The cabinet under a tensile tester houses its motor and electrics. It needs a floor that closes it from below and carries the door catches.

x is measured from the centreline, y back from the frame's front face, heights from the top of the sills.

- Sills: front one from y = 0 to 38.1 mm, rear one from 441.9 to 480 mm. Both have M4 threads at x = ±200 mm, at y = 30 and 461 mm.
- Corner posts and side sills: inner faces at x = ±331.9 mm. The side sills' tops are level with the others. The floor goes in from the rear, between the posts.
- Doors: they reach back to y = 20 mm.
- Catches and door switches: M3 screws from above at y = 44 mm, x = ±23, ±57, ±93 and ±127 mm. Each catch holds with 40 N.
- An upright partition of 2 kg stands on the floor, with M4 screws from above at x = ±230, y = 73 mm.
- The underside is 108 mm above the ground, so nobody can hold a nut there.
- The electrics run on 230 V. The floor's earth wire ends in an M5 ring lug on its upper face, 300 mm left of the centreline as seen from the front, at y = 360 mm.
- 150 a year.

A flat sheet resting on the two sills is enough, since it carries only light fittings. I cut it by laser from 1.52 mm DC01 and powder coat it.

It is 660 mm wide, which leaves 1.9 mm to the posts on each side as it slides in. From front to rear it measures 453 mm. It starts at y = 23 mm, 3 mm behind the doors, and laps the front sill by 15 mm and the rear one by 34 mm. Four 4.5 mm holes take the screws into the sills.

Catches, switches and partition are screwed on from above, so their nuts must be captive. Eight 4.2 mm holes take M3 clinch nuts and two of 5.4 mm take M4 ones, all pressed in from below. The M3 nuts are 6.3 mm across and sit at y = 44 mm, which clears the front sill by 2.7 mm. There are no other openings in the sheet. Along each side sill a slit of 1.9 mm stays open, which lets dust through but no finger or dropped screw.

The coat insulates the floor from the frame, so it needs its earth wire. An M5 weld stud with a collar is welded on for it before coating, and thread and collar are masked. The stud is a bought part and is not in the model.

The model, in build123d:

```python
"""Floor pan. y = 0 lies 210 mm behind the frame's front face; z = 0 is the ground, 108.1 mm below the tops of the sills."""

from math import acos, sin, tan
from build123d import *

SKIN = 1.52
CLEAR = {3: 3.4, 4: 4.5, 5: 5.5, 6: 6.6, 8: 9, 10: 11, 12: 13.5}
CLINCH_HOLE = {3: 4.2, 4: 5.4}
UP = (0, 0, 1)
DOWN = (0, 0, -1)
RIGHT = (1, 0, 0)
AFT = (0, 1, 0)
SIDES = (-1, 1)
TUBE = 38.1
CAB_FRONT = -210
CAB_BOTTOM = 70
CAB_REAR = 270
REAR_Y = CAB_REAR - TUBE / 2
SILL = CAB_BOTTOM + TUBE
DOOR_T = 20
SHELF_X, SHELF_FRONT, SHELF_REAR, FLOOR_TOP = 330, -187, 266, SILL + SKIN  # the sheet's sides, front, rear and upper face
CATCH_X, INTERLOCK_X, CATCH_HOLES = 40, 110, 34
BULKHEAD_Y = -150
BULKHEAD_LIP = 20
BULKHEAD_HOLES = 460


def at(x=0, y=0, z=0, way=UP):
    """A place whose z points along way: out of the face, for a screw or its hole."""
    return Location(Plane((x, y, z), x_dir=AFT if abs(way[0]) == 1 else RIGHT, z_dir=way))


def on(points, z=0, way=UP):
    return [at(x, y, z, way) for x, y in points]


def pair(w, x=0, y=0):
    return [(x + s * w / 2, y) for s in SIDES]


def within(frames, places):
    return [frame * place for frame in frames for place in places]


def outline(corners, plane=Plane.XY):
    """A sketch through corners (u, v), or (u, v, radius) where they are rounded."""
    points, ends, arcs = [Vector(c[0], c[1]) for c in corners], [], []
    for k, (corner, p) in enumerate(zip(corners, points)):
        if len(corner) == 2:
            ends.append((p, p))
            continue
        a, b = (points[k - 1] - p).normalized(), (points[(k + 1) % len(points)] - p).normalized()
        half, r = acos(a.dot(b)) / 2, corner[2]
        ends.append((p + a * (r / tan(half)), p + b * (r / tan(half))))
        arcs.append(Edge.make_three_point_arc(ends[-1][0], p + (a + b).normalized() * (r / sin(half) - r), ends[-1][1]))
    lines = [Edge.make_line(ends[k - 1][1], end[0]) for k, end in enumerate(ends) if (ends[k - 1][1] - end[0]).length > 1e-6]
    face = Face(Wire.combine(lines + arcs, 1e-5)[0])
    return plane * (face if face.normal_at().Z > 0 else -face)


def block(x0, x1, y0, y1, z0, z1, r=0, mode=Mode.ADD):
    corners = [(x, y, r) if r else (x, y) for x, y in ((x0, y0), (x1, y0), (x1, y1), (x0, y1))]
    extrude(outline(corners, Plane.XY.offset(z0)), z1 - z0, mode=mode)


def boss(d, z0, z1, places=(Location(),), mode=Mode.ADD):
    with Locations(*[place * Pos(0, 0, (z0 + z1) / 2) for place in places]):
        Cylinder(d / 2, z1 - z0, mode=mode)


def drill(places, d, depth):
    boss(d, -depth, 0, places, Mode.SUBTRACT)


SHELF_HOLES = [(x, y) for y in (SHELF_FRONT + 7, REAR_Y) for x in (-200, 200)]
LIP_HOLES = pair(BULKHEAD_HOLES, y=BULKHEAD_Y + BULKHEAD_LIP - 7)
CATCHES, INTERLOCKS = (on(pair(2 * x, y=CAB_FRONT + DOOR_T), FLOOR_TOP) for x in (CATCH_X, INTERLOCK_X))
CATCH_EARS = on(pair(CATCH_HOLES, y=24), 3)
CATCH_NUTS = within(CATCHES + INTERLOCKS, within(CATCH_EARS, [at(z=-3 - SKIN, way=DOWN)]))

with BuildPart() as part:
    block(-SHELF_X, SHELF_X, SHELF_FRONT, SHELF_REAR, SILL, FLOOR_TOP, 3)
    drill(on(SHELF_HOLES, FLOOR_TOP), CLEAR[4], SKIN)
    drill(CATCH_NUTS, CLINCH_HOLE[3], SKIN)
    drill(on(LIP_HOLES, FLOOR_TOP), CLINCH_HOLE[4], SKIN)

result = part.part
```
